Needed: the gear wheel that turns a robotic hand's thumb base through 70°. Datum: wheel centre in the plane of its worm, z toward the front.

- Worm: hardened steel, single start, right-hand, module 0.5, pitch diameter 5.8 mm, outside 6.8 mm, 20.9 mm from the centre; ratio 72:1. Seen from the wheel, it travels from -181.5 to -111.5°. It is already in place when the wheel is fitted, from behind.
- In front, at z = 5.5, the wheel must clamp a bearing's inner ring (30 mm bore) and join the thumb's base, which offers M2 threads on 11 mm radius at 108, 4 and -108° and 2 mm dowel holes at 86 and -18°.
- It reaches the ring through a fixed window of 37.6 mm.
- A 12 mm motor passes through at x = -7.4, y = 0, and a 10 mm cable sleeve at (3.7, -7.6).
- Torque 2.2 N m peak; greased.
- 2,000 a year.

The mesh slides under load, and at 18 mm radius the teeth carry only 2.2/0.018 = 122 N. Phosphor bronze against the hardened worm suits that and needs no heat treatment. The wheel is turned from bar as a cup, then its teeth are milled.

Teeth cover only the working arc. Wheel and worm overlap 19° each side of their centre line; with 70° of travel that is 108°, and 24 gaps of 5° cover 120°.

The gaps are throated, so the wheel can't pass the worm axially. It has to move about 1 mm sideways into mesh. The hub is therefore 33.6 mm in the 37.6 mm window, and its face is flat, with no centring spigot. Two dowels centre it afterwards and carry the torque. They stand 17.3 mm apart, on the side away from the worm. The teeth's 122 N acts up to 24.8 mm from the middle between them and so loads each with 122 × 24.8/17.3 = 175 N; with their share of the thrust itself it is about 210 N at worst. That is 35 MPa in the 3 mm web, which bronze bears easily.

A 3 mm web, joined to the rim by the hub's 1.8 mm wall, takes the screws. It has a 13 mm hole for the motor and a 10 mm hole for the sleeve. Behind it the cup is open at 30 mm, leaving 2.4 mm of rim under the teeth.

The model, in CadQuery:

```python
"""Disc wheel."""

import math
import cadquery as cq

TIGHT = 0.02
PIN = 2  # hardened dowels, m6
LEAD_IN = 0.3  # the chamfer at the mouth of a reamed hole
CLEAR = {1.6: 1.8, 2: 2.2, 2.5: 2.7, 3: 3.4, 4: 4.5, 6: 6.6}
MODULE, FLANK = 0.5, math.tan(math.radians(20))
SECTOR_TEETH, DISC_TEETH = 28, 72
BACKLASH = 0.05
WORM_D = 5.8
LEAD = math.pi * MODULE
CENTRES = (WORM_D + MODULE * SECTOR_TEETH) / 2
SECTOR_W = 4
MOTOR_D = 12
SWING_X = 2.5
RING_BORE = 30
RING_W = 5
RING_FRONT = -11
WHEEL_Y, WHEEL_WEB, WHEEL_HUB_D = -0.5, 3, 33.6  # WHEEL_Y: the wheel's plane; like RING_FRONT, it is measured toward the back of the hand
WHEEL_SCREWS, WHEEL_DOWELS, WHEEL_SCREW_R = (108, 4, -108), (86, -18), 11
SLEEVE_AT = (3.7, -7.6)
SLEEVE_D = 10
FAR = 60  # past the edge of any small piece
DISC_GAPS = range(-41, -17)


def polar(radius, angle):
    return radius * math.cos(math.radians(angle)), radius * math.sin(math.radians(angle))


def tooth_gap(teeth):
    """The room that the worm's thread, with its backlash and tip clearance, sweeps as it rolls through a wheel about z."""
    r, crest = MODULE * teeth / 2, WORM_D / 2 + 1.16 * MODULE
    centres, top = r + WORM_D / 2, r + MODULE + 0.05

    def flank(radius, z, root, side):
        reach, angles = math.acos(root / radius), []
        for turn in (reach * k / 40 for k in range(-40, 41)):
            x, y = centres - radius * math.cos(turn), radius * math.sin(turn)
            half = (LEAD / 2 + BACKLASH) / 2 + (WORM_D / 2 - math.hypot(x, z)) * FLANK
            angles.append(side * (turn - (y - MODULE / 2 * math.atan2(z, x)) / r) + half / r)
        return cq.Vector(*polar(radius, side * math.degrees(max(angles))), z)

    sections, steps = [], [0, 0.25, 0.5, 0.75, 1]
    for z in ((SECTOR_W + 0.1) * k / 6 for k in range(-3, 4)):
        root = centres - math.sqrt(crest**2 - z**2)
        low, high = ([flank(root + (top - root) * step**1.5, z, root, side) for step in steps] for side in (-1, 1))
        sections.append(cq.Wire.assembleEdges([
            cq.Edge.makeSpline(low[::-1], parameters=steps),
            cq.Edge.makeLine(low[0], high[0]),
            cq.Edge.makeSpline(high, parameters=steps),
            cq.Edge.makeLine(high[-1], low[-1]),
        ]))
    return cq.Solid.makeLoft(sections)


def toothed(teeth, gaps):
    gap = tooth_gap(teeth)
    rim = (
        cq.Workplane("XY")
        .circle(MODULE * (teeth / 2 + 1))
        .extrude(SECTOR_W / 2, both=True)
        .rotate((0, 0, 0), (0, 0, 1), 130)
    )
    turns = [cq.Location((0, 0, 0), (0, 0, 1), 360 * k / teeth) for k in gaps]
    return cq.Workplane(obj=rim.val().cut(*[gap.moved(turn) for turn in turns]))


RING_BACK = RING_FRONT + RING_W
WHEEL_HUB = WHEEL_Y - RING_BACK

hub = cq.Workplane("XY").circle(WHEEL_HUB_D / 2).extrude(WHEEL_HUB)
bore = cq.Workplane("XY", origin=(0, 0, WHEEL_HUB - WHEEL_WEB)).circle(RING_BORE / 2).extrude(-FAR)

result = (
    toothed(DISC_TEETH, DISC_GAPS)
    .union(hub)
    .cut(bore)
    .copyWorkplane(cq.Workplane("XY", origin=(0, 0, WHEEL_HUB)))
    .pushPoints([(SWING_X - CENTRES, 0)])
    .hole(MOTOR_D + 1)
    .pushPoints([SLEEVE_AT])
    .hole(SLEEVE_D)
    .pushPoints([polar(WHEEL_SCREW_R, a) for a in WHEEL_SCREWS])
    .hole(CLEAR[2])
    .pushPoints([polar(WHEEL_SCREW_R, a) for a in WHEEL_DOWELS])
    .cskHole(PIN - TIGHT, PIN + 2 * LEAD_IN, 90)
)
```
